An optical scanner of 12 kg hangs from a robot's tool plate. Design the piece that joins the two.

Datum: the tool axis at the plate's front face; x away from the plate, z up. The plate has three clearance holes for M8 screws at y = 0 and ±32, z = 56, their heads behind it, and two 6 mm dowel holes at y = ±16, z = 56. The scanner's top face lies at z = 46. It has M8 threads at x = 119 and 229, y = ±30, and 6 mm dowel holes at the same x, y = 0. Its centre of mass is 150 mm below that face and 120 mm to one side, midway along x.

Allow for three times its weight in any direction. The scanner must return to the same place after removal. Everything here counts against the robot's payload, so keep it light. 1,500 a year.

Scanner face and plate stand square to each other, so a flat bar on top of the scanner, screwed to the plate through its end, is the shortest link. Milled from 6061-T6 plate, it gets both faces and all dowel holes accurately placed without a weld to distort them.

The bar is 254 mm long, 88 wide and 20 thick. The thickness leaves metal round the M8 threads and dowels in its end. Two pockets, 14 mm deep, leave a 6 mm floor and 10 mm rims, and save about 0.4 kg. They stop short of the scanner's screws, which keep full thickness round them and have sunk heads.

The weakest section is where the first pocket begins. There the scanner's weight gives up to 25 N m. Over a section modulus of 1,800 mm³ that is 14 MPa, or about 42 at three times the weight. The scanner also hangs below the bar and to one side, which twists it by up to 23 N m. With a torsion constant of 14,000 mm⁴, that puts 16 MPa of shear in the 10 mm rims, or about 49 at three times the weight. Should both peaks meet, they come to about 95 MPa together. The alloy yields at 240 or more.

Dowels at both joints bring the scanner back to its place. The bar is tumbled and anodised.

CAD program (build123d, mm):

```python
"""Scanner beam. Here x counts from the tool plate's back face, 16 mm behind the brief's datum."""

import math
from collections import namedtuple
from build123d import *

Screws = namedtuple("Screws", "points size length grip")  # grip: from the joint face to the head
Dowels = namedtuple("Dowels", "points diameter length sunk plain", defaults=[1])


def grid(us, vs):
    return tuple((u, v) for u in us for v in vs)


def box(u0, u1, v0, v1, radius):
    return ((u0, v0, radius), (u1, v0, radius), (u1, v1, radius), (u0, v1, radius))


PITCH = {3: 0.5, 4: 0.7, 5: 0.8, 6: 1, 8: 1.25, 10: 1.5, 12: 1.75, 14: 2, 16: 2}
CLEARANCE = {3: 3.4, 4: 4.5, 5: 5.5, 6: 6.6, 8: 9, 10: 11, 12: 13.5, 14: 15.5, 16: 17.5}
COUNTERBORE = {4: 8, 5: 9.5, 6: 11, 8: 14, 10: 17.5, 12: 19, 14: 25, 16: 32}
DRILL_POINT = 140
DOWEL_FIT = 0.02
TOOL_PLATE_THICK = 16
BEAM_OUTLINE, BEAM_Z = ((TOOL_PLATE_THICK, -44, 2), (270, -44, 24), (270, 44, 24), (TOOL_PLATE_THICK, 44, 2)), (46, 66)
BEAM_SCREWS, BEAM_DOWELS = Screws(grid((-32, 0, 32), (56,)), 8, 25, 7), Dowels(grid((-16, 16), (56,)), 6, 24, 14)
SCANNER_X = 190
SCANNER_SCREWS = Screws(grid((SCANNER_X - 55, SCANNER_X + 55), (-30, 30)), 8, 25, 11)
SCANNER_DOWELS = Dowels(grid((SCANNER_X - 55, SCANNER_X + 55), (0,)), 6, 24, 16)
WAYS = {"+X": (1, 0, 0), "-X": (-1, 0, 0), "+Y": (0, 1, 0), "-Y": (0, -1, 0), "+Z": (0, 0, 1), "-Z": (0, 0, -1)}
ACROSS = {"X": ("+Y", "+Z"), "Y": ("+X", "+Z"), "Z": ("+X", "+Y")}


class Side(namedtuple("Side", "way level centre", defaults=[(0, 0)])):
    """A face square to an axis that looks along way; points on it are given in the other two axes, from its centre."""

    @property
    def out(self):
        return Vector(WAYS[self.way])

    def point(self, u=0, v=0, above=0):
        across, up = (Vector(WAYS[w]) for w in ACROSS[self.way[1]])
        return Vector(WAYS["+" + self.way[1]]) * self.level + across * (self.centre[0] + u) + up * (self.centre[1] + v) + self.out * above

    def plane(self, u=0, v=0, above=0):
        return Plane(self.point(u, v, above), x_dir=WAYS[ACROSS[self.way[1]][0]], z_dir=self.out)

    def place(self, u=0, v=0, above=0):
        return Location(self.plane(u, v, above))

    def raised(self, height):
        return self._replace(level=self.level + (height if self.way[0] == "+" else -height))

    def flipped(self):
        return self._replace(way=("-" if self.way[0] == "+" else "+") + self.way[1])


TOP = Side("+Z", 0)


def corner_arcs(outline):
    """Start, middle and end of each rounded corner."""
    points = [Vector(u, v) for u, v, _ in outline]
    arcs = []
    for k, (corner, (_, _, radius)) in enumerate(zip(points, outline)):
        back, on = (points[k - 1] - corner).normalized(), (points[(k + 1) % len(points)] - corner).normalized()
        half = math.radians(back.get_angle(on)) / 2
        middle = corner + (back + on).normalized() * radius * (1 / math.sin(half) - 1) if radius else corner
        arcs.append([(p.X, p.Y) for p in (corner + back * radius / math.tan(half), middle, corner + on * radius / math.tan(half))])
    return arcs


def wire_on(side, outline):
    arcs = [[side.point(*p) for p in arc] for arc in corner_arcs(outline)]
    edges = []
    for arc, following, (_, _, radius) in zip(arcs, arcs[1:] + arcs[:1], outline):
        if radius:
            edges.append(Edge.make_three_point_arc(*arc))
        edges.append(Edge.make_line(arc[2], following[0]))
    return Wire(edges)


def prism(side, outline, height):
    return Solid.extrude(Face(wire_on(side, outline)), side.out * height)


def round_body(side, profile):
    """A solid of revolution about the side's axis, through (radius, height above the side)."""
    plane = side.plane()
    section = Face(Wire.make_polygon([plane.origin + plane.x_dir * r + plane.z_dir * h for r, h in profile]))
    return Solid.revolve(section, 360, Axis(plane.origin, plane.z_dir))


class Pocket(namedtuple("Pocket", "name side outline depth")):
    def cutters(self):
        return [prism(self.side.raised(-self.depth), self.outline, self.depth + 1)]


class Holes(namedtuple("Holes", "name side points diameter depth kind pitch through point", defaults=["drilled", 0, 0, DRILL_POINT])):
    """Holes of one kind: drilled, flat (a counterbore), reamed or tapped; depth is that of the full diameter."""

    @property
    def drill(self):
        return {"tapped": round(self.diameter - self.pitch + 0.01, 1), "reamed": round(self.diameter - (0.2 if self.diameter < 13 else 0.5), 1)}.get(self.kind, self.diameter)

    @property
    def drilled_depth(self):
        return self.depth + {"tapped": 2 * self.pitch, "reamed": 1}.get(self.kind, 0)

    @property
    def tip(self):
        return 0 if self.kind == "flat" or self.drill > 25 else self.drill / 2 / math.tan(math.radians(self.point / 2))

    def cutters(self):
        profile = [(0, 0), (self.diameter / 2, 0), (self.diameter / 2, -self.depth)]
        if self.drill != self.diameter:
            profile += [(self.drill / 2, -self.depth), (self.drill / 2, -self.drilled_depth)]
        hole = round_body(TOP, [*profile, (0, -self.drilled_depth - self.tip)])
        return [self.side.place(*p) * hole for p in self.points]

    def threads(self):
        return [{"male": False, "d": self.diameter, "pitch": self.pitch, "from": list(self.side.point(*p)), "to": list(self.side.point(*p, -(self.through or self.depth)))}
                for p in self.points if self.kind == "tapped"]


def tapped(name, side, screws, through=0):
    """The threads for a set of screws, in the face that looks toward their heads."""
    pitch = PITCH[screws.size]
    return Holes(name, side, screws.points, screws.size, max(screws.length - screws.grip, through) + 2.5 * pitch, "tapped", pitch, through)


def cleared(name, side, screws, thickness, sunk=0):
    """Clearance holes through a flange from the heads' side, with counterbores if the heads are sunk."""
    counterbores = [Holes(name, side, screws.points, COUNTERBORE[screws.size], sunk, "flat")] if sunk else []
    return [*counterbores, Holes(name, side, screws.points, CLEARANCE[screws.size], thickness + 0.5)]


def tight_holes(side, dowels, through=0, fit=DOWEL_FIT):
    return Holes("dowels", side, dowels.points, round(dowels.diameter - fit, 2), (through or dowels.sunk) + 1, "reamed")


def machine(features):
    """Cuts the features from the part that is being built."""
    add([cutter for feature in features for cutter in feature.cutters()], mode=Mode.SUBTRACT)


Block = namedtuple("Block", "side outline thickness features boss", defaults=[None])  # the outline lies on side, the metal behind it
TOOL_PLATE_FRONT = Side("+X", TOOL_PLATE_THICK)
BEAM_THICK = BEAM_Z[1] - BEAM_Z[0]
SCANNER_BEAM = Block(Side("+Z", BEAM_Z[1]), BEAM_OUTLINE, BEAM_THICK, [
    *[Pocket("lightening pocket", Side("+Z", BEAM_Z[1]), box(x0, x1, -34, 34, 12), 14) for x0, x1 in ((50, 120), (150, 230))],
    *cleared("scanner screws", Side("+Z", BEAM_Z[1]), SCANNER_SCREWS, BEAM_THICK, BEAM_THICK - SCANNER_SCREWS.grip),
    tight_holes(Side("+Z", BEAM_Z[1]), SCANNER_DOWELS, BEAM_THICK),
    tight_holes(TOOL_PLATE_FRONT.flipped(), BEAM_DOWELS),
    tapped("plate screws", TOOL_PLATE_FRONT.flipped(), BEAM_SCREWS)])


def up(z):
    return Pos(0, 0, z)


block = SCANNER_BEAM

with BuildPart() as part:
    extrude(Face(wire_on(block.side, block.outline)), block.thickness, dir=-block.side.out)
    if block.boss:
        with BuildSketch(block.boss.side.plane()):
            Circle(block.boss.diameter / 2)
        extrude(amount=block.boss.height)
    machine(block.features)

result = part.part
```
